Behind a press drive's belt, this lid closes the case and carries a safety brake of 33 kg that holds 800 N m. All heights are from the screw shaft's axis: the case's recess is 264 wide, 535 high and 20 deep, with 10 mm corner radii and its middle 146.5 below, and has ten M8 threads, 18 deep, 122 to each side at 107.5 above and 19.5, 146.5, 273.5 and 400.5 below. The brake sits on that axis, round a 52.5 mm shaft that passes through the lid, flush with the case's rear, with a pilot of 119.95 by 6, a flat 260 mm flange and four M12 screws on a 230 circle at 45 degrees, which reach 18 mm past its face; dust must stay out, and 150 are built a year.

The lid is a structural plate, since the brake's torque goes through it into the case. I mill it from 6061-T6 aluminium, 20.15 thick, which fills the recess and gives the M12 screws 18 mm of thread. Each takes 800 N m / (4 × 0.115 m) = 1.7 kN sideways.

The outline is 0.4 smaller than the recess both ways. A 120 bore centres the brake's pilot and lets the shaft through. Bore, threads and screw holes are all cut from the outside in one holding, so they agree with each other.

Ten M8 screws press the lid onto flange sealant, which keeps dust out. Two of them lie only 124 from the shaft's axis, under the brake's flange, so the heads are sunk 9 mm, clear of the flange. But the flange reaches 130 above the axis, past the lid's top edge at 120.8 and onto the case's rim. A lid of 20, like the recess, leaves the flange tilted on that rim if it is milled slightly thin, with a gap for dust. So the lid's 20.15 is held within 0.05 either way, and I ask the case's designer to hold the recess's depth of 20 within 0.05 too. The lid then stands 0.05 to 0.25 proud, and the flange bears on it alone. The brake sits back by as little, which its disc takes up by sliding on its hub.

The part in build123d (millimetres):

```python
"""Case lid."""

import math
from collections import namedtuple
from build123d import *

Thread = namedtuple("Thread", "d pitch")
M3, M4, M5, M6, M8 = Thread(3, 0.5), Thread(4, 0.7), Thread(5, 0.8), Thread(6, 1), Thread(8, 1.25)
M10, M12, M16, M24 = Thread(10, 1.5), Thread(12, 1.75), Thread(16, 2), Thread(24, 3)
CLEARANCE = {M3: 3.2, M4: 4.5, M5: 5.5, M6: 6.6, M8: 9, M10: 11, M12: 13.5, M16: 17.5, M24: 25}
COUNTERBORE = {M6: 11, M8: 14, M12: 20, M16: 26, M24: 40}
EDGE, LEAD_IN = 0.5, 1  # chamfers on turned edges and on those that a hand meets, and at the mouths of milled bores
REAR = 1
CASE_TOP = 127
CASE_BOTTOM = -420
CASE_MIDDLE = (CASE_TOP + CASE_BOTTOM) / 2
LID_SEAT, LID_T, LID_PLAY, LID_SCREWS, LID_SCREW_SINK = (264, 535, 10), 20.15, 0.4, (244, 127, 2, 5), 9  # thickness within 0.05: it stands proud of the recess, so that the brake bears on the lid alone
BRAKE_PILOT_D = 120
BRAKE_PCD = 230


def on_end(spots, z, way):
    """Places at spots (x, y) on a face that looks to the front or the rear."""
    return [Location((x, y, z), (0, 0 if way == REAR else 180, 0)) for x, y in spots]


def polar(pcd, angles):
    return [(pcd / 2 * math.cos(math.radians(a)), pcd / 2 * math.sin(math.radians(a))) for a in angles]


def spaced(count, start=0):
    return [start + k * 360 / count for k in range(count)]


def grid(x_pitch, y_pitch, x_count=2, y_count=2, middle=(0, 0)):
    return [(middle[0] + (i - (x_count - 1) / 2) * x_pitch, middle[1] + (j - (y_count - 1) / 2) * y_pitch) for i in range(x_count) for j in range(y_count)]


LID_HOLES = grid(*LID_SCREWS, middle=(0, CASE_MIDDLE))
BRAKE_HOLES = polar(BRAKE_PCD, spaced(4, 45))
DOWN = (Align.CENTER, Align.CENTER, Align.MAX)


def plain_hole(d, depth):
    Cylinder(d / 2, depth, align=DOWN, mode=Mode.SUBTRACT)


def counterbored_hole(thread, depth, sink):
    plain_hole(CLEARANCE[thread], depth)
    plain_hole(COUNTERBORE[thread], sink)


def lead_in(d, size=LEAD_IN):
    Cone(d / 2 - size, d / 2 + size, 2 * size, align=DOWN, mode=Mode.SUBTRACT)


def end_edges(builder):
    """The outlines of both ends of what has just been extruded along z."""
    levels = builder.edges().group_by(Axis.Z)
    return levels[0] + levels[-1]


with BuildPart() as lid:
    with BuildSketch():
        with Locations((0, CASE_MIDDLE)):
            RectangleRounded(LID_SEAT[0] - LID_PLAY, LID_SEAT[1] - LID_PLAY, LID_SEAT[2])
    extrude(amount=LID_T)
    chamfer(end_edges(lid), EDGE)
    with Locations((0, 0, LID_T)):
        plain_hole(BRAKE_PILOT_D, LID_T)
        lead_in(BRAKE_PILOT_D)
    with Locations(*on_end(LID_HOLES, LID_T, REAR)):
        counterbored_hole(M8, LID_T, LID_SCREW_SINK)
        lead_in(COUNTERBORE[M8], EDGE)
    with Locations(*on_end(BRAKE_HOLES, LID_T, REAR)):
        plain_hole(M12.d, LID_T)

result = lid.part
```
